- Upper of two claws that swing together and press a tree against a felling head.
- Origin on the claws' pin axis; x to the right, the tree towards −y.
- Pivot barrel on the axis, 76 outside diameter.
- Stem: 220 diameter, centre at (−300, −372) when gripped.
- A tube post, 76 outside diameter, comes up from the lower claw at (−72, −205). A rolled web, 457 outer radius about (−438, −98), also meets the underside.
- A screw with a 16 mm hexagon lies below at (−78, −81) and needs a socket from above.
- An M12 thread is wanted at (−148, −425).
- A fixed deck lies 61 above the plate's underside.
- Load on a gripped stem: a knot can make this claw take the full 6.4 kNm alone, at its tip. With the claws half open the torque reaches 7.5 kNm.
- 150 a year, outdoors.

The worst case is one tip taking the whole torque. Square to the inner edge there, the lever to the pin is 532 mm, so the tip sees 12.0 kN on a gripped stem, and 14.1 kN half open, at 7.5 kNm.

I cut the claw from 15.9 mm S355 plate by laser. A 499 mm outer arc and a 352 mm inner arc make it widen steadily from a 20 mm tip. The worst section lies about 80 mm back and is 36 mm deep: 14.1 kN × 76 mm gives some 310 MPa, 13% under the 355 MPa yield. A thinner plate of 12.7 mm would reach about 390 MPa and bend. So would a 14 mm tip that closes alone on something solid: about 60 mm back it would be only 27 mm deep and see about 400 MPa, some 12% over yield. The lower claw needs the same tip and inner arc, for its own strength and so that both meet the stem together; I ask its designer for them.

The inner arc lies against a 220 mm stem and reaches round its far side. The root is a 50 mm radius round the barrel's hole. The plate is broad enough near the root to land on the post and the web, which bring the torque up.

A 28 mm hole gives the socket its way down while the claw is off the head. The screw lies some 135 mm below the plate, and once the claw hangs under the deck only 45 mm is left above it, too little to bring in a socket on its extension. The M12 thread is tapped after welding; a plain 16 mm hole lies nearer the tip.

The model, in FreeCAD:

```python
"""Upper tine."""

import math
import FreeCAD as App
import Part
from FreeCAD import Vector

T16 = 15.88
FIT_UP = 0.2  # gap a side at tabs, spigots and let-in plates
FLAG_REACH = 48
DRIVER_HOLE = 28
HUB_D = 76
CRANK, CRANK_ANGLE, ROOT_R = 160, 46, 50
TINE_ARC = Vector(-438, -98, 0)  # centre of the outer edge; both tines have one outline, and meet the stem together
TINE_TIP_X, TINE_TIP_W = -431, 20  # one tip may take the whole torque
TINE_HEEL, TINE_INNER_R = Vector(-158, -135, 0), 352  # touches a 220 mm stem
TINE_BOLT, TINE_HOLE, TINE_HOLE_D = Vector(-148, -425, 0), Vector(-202, -463, 0), 16
TINE_FLAG_ANGLE = 46
TINE_CRANK = Vector(-CRANK * math.cos(math.radians(CRANK_ANGLE)), -CRANK * math.sin(math.radians(CRANK_ANGLE)), 0)


def sin(angle):
    return math.sin(math.radians(angle))


def cos(angle):
    return math.cos(math.radians(angle))


def polar(radius, angle, about=Vector(0, 0, 0)):
    return about + Vector(radius * cos(angle), radius * sin(angle), 0)


def heading(a, b):
    return math.degrees(math.atan2(b.y - a.y, b.x - a.x))


def radius_arc(start, end, radius):
    """The shorter arc from start to end; it bulges to the left if the radius is positive."""
    chord = end - start
    sagitta = abs(radius) - math.sqrt(radius**2 - (chord.Length / 2) ** 2)
    left = Vector(-chord.y, chord.x, 0).normalize()
    middle = (start + end) * 0.5 + left * math.copysign(sagitta, radius)
    return Part.Arc(start, middle, end).toShape()


def upright_edges(solid, points):
    """The edges along z that stand on the given points."""
    return [
        e
        for e in solid.Edges
        if any(all(math.hypot(v.X - p.x, v.Y - p.y) < 0.01 for v in e.Vertexes) for p in points)
    ]


def through_hole(radius, centre):
    return Part.makeCylinder(radius, T16 + 2, Vector(centre.x, centre.y, -1))


def jaw_blank(centre, tip_x, tip_w, heel, inner_r):
    """A claw: round root, one outer arc to the tip, one inner arc back to the heel."""
    origin = Vector(0, 0, 0)
    way = math.copysign(1, tip_x)
    radius, root = centre.Length + ROOT_R, heading(centre, origin)
    tip = Vector(tip_x, centre.y - math.sqrt(radius**2 - (tip_x - centre.x) ** 2), 0)
    tip_top = tip + Vector(0, tip_w, 0)
    back = heading(origin, heel) + way * math.degrees(math.acos(ROOT_R / heel.Length))
    root_start, root_end = polar(ROOT_R, back), polar(ROOT_R, root)
    outline = Part.Wire([
        radius_arc(root_end, tip, -way * radius),
        Part.LineSegment(tip, tip_top).toShape(),
        radius_arc(tip_top, heel, way * inner_r),
        Part.LineSegment(heel, root_start).toShape(),
        radius_arc(root_start, root_end, -way * ROOT_R),
    ])
    claw = Part.Face(outline).extrude(Vector(0, 0, T16))
    claw = claw.makeFillet(25, upright_edges(claw, [heel]))
    claw = claw.makeFillet(4, upright_edges(claw, [tip, tip_top]))
    return claw.cut(through_hole(HUB_D / 2 + FIT_UP, origin))


TINE_SCREW = polar(FLAG_REACH, TINE_FLAG_ANGLE, TINE_CRANK)


def tine_blank():
    return jaw_blank(TINE_ARC, TINE_TIP_X, TINE_TIP_W, TINE_HEEL, TINE_INNER_R)


tine = tine_blank()
tine = tine.cut(through_hole(6, TINE_BOLT))
tine = tine.cut(through_hole(TINE_HOLE_D / 2, TINE_HOLE))
tine = tine.cut(through_hole(DRIVER_HOLE / 2, TINE_SCREW))

result = tine
Part.show(result)
```
